This part joins a robot's tool face to two suction cups and a runner gripper, which take a moulding and its runner off a mould.

From the tool axis and the seating face:

- A rotary air joint ends in a 39.95 mm spigot, 2 mm high. Four M5 screws, with their heads on the bar, go through it into the robot's flange, on a 31.5 mm circle, at 45° to the bar's length. Out of it comes a 5 mm m6 pin, 15.75 mm from the axis towards the cups, which stands 8 mm past the seating face.
- Two cup holders with M10 × 1 threads stand 190 mm out, 34 mm apart.
- The gripper stands on the middle line, 140 mm out. It has a 10 mm threaded shank and a 14 mm square body, and its nut is 16 mm across flats.
- The cups together pull at most 32 N.
- It must be light, since the last axis has little torque to spare.
- 40 a year.

Reach and low mass suggest a flat bar with a slim neck. The hub has a 26 mm radius round the tool circle, the neck is 24 mm wide, and the end widens to 60 mm for the cup holders. At 10 mm thick, the neck's inner end sees 32 × 154 / 400 = 12 MPa, so 6061-T6 has ample strength. Hollow curves of 14 mm radius join neck and ends.

A 40 mm recess, 2 mm deep, centres the bar on the spigot. A reamed 5 mm hole sets its angle on the pin, and four 5.5 mm holes pass the screws.

The cup holders screw into M10 × 1 threads through the full 10 mm, so they need no nuts. The gripper has a plain 10.5 mm hole, and its own nut sets its angle.

The bar is milled from flat stock, then turned over once to face off the slab that the vise held.

CAD program (build123d, mm):

```python
"""Hand bar. z = 0 is the recess's floor, 2 mm beyond the seating face; +z points away from the robot, and +y to the cups."""

from math import acos, atan2, cos, degrees, hypot, radians, sin
from typing import NamedTuple
from build123d import *

WAYS = {"+X": (1, 0, 0), "-X": (-1, 0, 0), "+Y": (0, 1, 0), "-Y": (0, -1, 0), "+Z": (0, 0, 1), "-Z": (0, 0, -1)}
PITCH = {3: 0.5, 4: 0.7, 5: 0.8, 6: 1, 8: 1.25, 10: 1.5, 12: 1.75, 16: 2}  # ISO 261, coarse
CLEAR = {3: 3.4, 4: 4.5, 5: 5.5, 6: 6.6, 8: 9, 10: 11}  # ISO 273, medium
SINK = 2.24  # head of an ISO 10642 screw, in diameters
RIVET_NUT = {4: (6, 3, 9), 8: (11, 5, 15)}  # hole, start of the thread, length as set
LEAD_IN = 0.5


def spot(axis, level, point):
    """The place at that level along an axis; point holds the other two coordinates in their order."""
    place = list(point)
    place.insert("XYZ".index(axis[-1]), level)
    return Vector(*place)


def facing(side, level, point=(0, 0)):
    """A frame on a face, with z pointing out of it."""
    return Plane(spot(side, level, point), x_dir=WAYS["+Y" if side[1] == "X" else "+X"], z_dir=WAYS[side]).location


def polar(radius, angle, centre=(0, 0)):
    return centre[0] + radius * cos(radians(angle)), centre[1] + radius * sin(radians(angle))


def bolt_circle(pcd, count, start=0, centre=(0, 0)):
    return [polar(pcd / 2, start + 360 * k / count, centre) for k in range(count)]


def grid(us, vs):
    return [(u, v) for u in us for v in vs]


def both(size, middle=0):
    return middle - size, middle + size


class Holes(NamedTuple):
    """Like holes in one face. kind: drill, ream, sink (countersunk for a screw of size d), tap (blind), thread (through),
    bore (a fit with a lead-in), nut (for a rivet nut of size d), pocket (milled, flat floor), back (faced from behind, through a bore)
    or mark (a drilled dimple)."""
    side: str
    level: float
    points: list
    kind: str
    d: float
    depth: float
    fine: float = 0
    lean: float = 0  # the face is turned about x by this angle

    @property
    def pitch(self):
        return self.fine or PITCH[self.d]

    def places(self, lift=0):
        return [Rot(self.lean, 0, 0) * facing(self.side, self.level, p) * Pos(0, 0, lift) for p in self.points]


CENTRE = (0, 0)
J6_OUTPUT_PCD = 13
J6_DOWEL_PCD = 31
FINE_PITCH = 1
FLANGE_D = 40
FLANGE_T = 10
FLANGE_BORE_DEPTH = 6
FLANGE_PCD = 31.5
FLANGE_DOWEL = (4, 10)
DOWEL_SEAT_UNDER = 0.02
FLANGE_HOLES = {
    "tool screws": Holes("+Z", 0, bolt_circle(FLANGE_PCD, 4, 45), "thread", 5, FLANGE_T),
    "tool pin": Holes("+Z", 0, [polar(FLANGE_PCD / 2, 90)], "ream", 5, 7),
    "dowels": Holes("+Z", 0, bolt_circle(J6_DOWEL_PCD, 2), "ream", FLANGE_DOWEL[0] - DOWEL_SEAT_UNDER, FLANGE_T + 1),
    "output screws": Holes("+Z", -FLANGE_BORE_DEPTH, bolt_circle(J6_OUTPUT_PCD, 5, 90), "sink", 3, 6),  # in the robot's flange, not in this bar
}
HAND_T, HAND_RECESS, HAND_REACH, STEM_SPACING, STEM_THREAD = 10, 2, 190, 17, 10
HAND_OUTLINE = [(*CENTRE, 26), (26, 36, -14), (26, HAND_REACH - 28, -14), (STEM_SPACING + 1, HAND_REACH, 12),
                (-STEM_SPACING - 1, HAND_REACH, 12), (-26, HAND_REACH - 28, -14), (-26, 36, -14)]
HAND_HOLES = {
    "pilot": Holes("-Z", -HAND_RECESS, [CENTRE], "bore", FLANGE_D, HAND_RECESS),
    "screws": Holes("-Z", 0, FLANGE_HOLES["tool screws"].points, "drill", CLEAR[5], HAND_T - HAND_RECESS),
    "pin": Holes("-Z", 0, FLANGE_HOLES["tool pin"].points, "ream", 5, HAND_T - HAND_RECESS),
    "stems": Holes("-Z", -HAND_RECESS, grid(both(STEM_SPACING), [HAND_REACH]), "thread", STEM_THREAD, HAND_T, FINE_PITCH),
    "gripper": Holes("-Z", -HAND_RECESS, [(0, HAND_REACH - 50)], "drill", STEM_THREAD + 0.5, HAND_T),
}


def band(discs, inset=0):
    """A face bounded by arcs and their common tangents, anticlockwise round discs (u, v, r); a negative r is a hollow curve."""
    discs = [(u, v, r - inset) for u, v, r in discs]
    normals = [degrees(atan2(b[1] - a[1], b[0] - a[0]) - acos((a[2] - b[2]) / hypot(b[0] - a[0], b[1] - a[1])))
               for a, b in zip(discs, discs[1:] + discs[:1])]
    edges = []
    for k, (u, v, r) in enumerate(discs):
        enter, leave, ahead = normals[k - 1], normals[k], discs[(k + 1) % len(discs)]
        turn = (leave - enter) % 360 if r > 0 else -((enter - leave) % 360)
        edges.append(Edge.make_three_point_arc(*(polar(r, enter + turn * t, (u, v)) for t in (0, 0.5, 1))))
        edges.append(Edge.make_line(polar(r, leave, (u, v)), polar(ahead[2], leave, ahead[:2])))
    return Face(Wire(edges))


def across(axis, level):
    """The sketch plane square to an axis; its coordinates are the other two, in their order."""
    return {"X": Plane.YZ.offset(level), "Y": Plane.XZ.offset(-level), "Z": Plane.XY.offset(level)}[axis]


def prism(axis, span, face, mode=Mode.ADD):
    extrude(across(axis, min(span)) * face, max(span) - min(span), dir=WAYS["+" + axis], mode=mode)


def outline(*points):
    return Face(Wire.make_polygon(points))


def turned(profile, mode=Mode.ADD):
    """Revolves a closed profile of (diameter, z) about z."""
    revolve(Plane.XZ * outline(*((d / 2, z) for d, z in profile)), Axis.Z, mode=mode)


def drill(*sets):
    for holes in sets:
        d, depth = holes.d, holes.depth
        profile = [(d, 0), (d, -depth)]
        if holes.kind == "tap":
            profile += [(d - holes.pitch, -depth), (d - holes.pitch, -depth - 2 * holes.pitch)]
        elif holes.kind in ("bore", "nut"):
            d = RIVET_NUT[d][0] if holes.kind == "nut" else d
            profile = [(d + 2 * LEAD_IN, 0), (d, -LEAD_IN), (d, -depth)]
        elif holes.kind == "mark":
            profile = [(d, 1), (d, 0.3 * d - depth), (0.1, -depth)]
        elif holes.kind == "sink":
            profile = [(SINK * d, 0), (CLEAR[d], (CLEAR[d] - SINK * d) / 2), (CLEAR[d], -depth)]
        with BuildPart(mode=Mode.PRIVATE) as tool:
            turned([(0, profile[0][1]), *profile, (0, profile[-1][1])])
        with Locations(*holes.places()):
            add(tool.part, mode=Mode.SUBTRACT)


with BuildPart() as bar:
    prism("Z", (-HAND_RECESS, HAND_T - HAND_RECESS), band(HAND_OUTLINE))
    drill(*HAND_HOLES.values())

result = bar.part
```
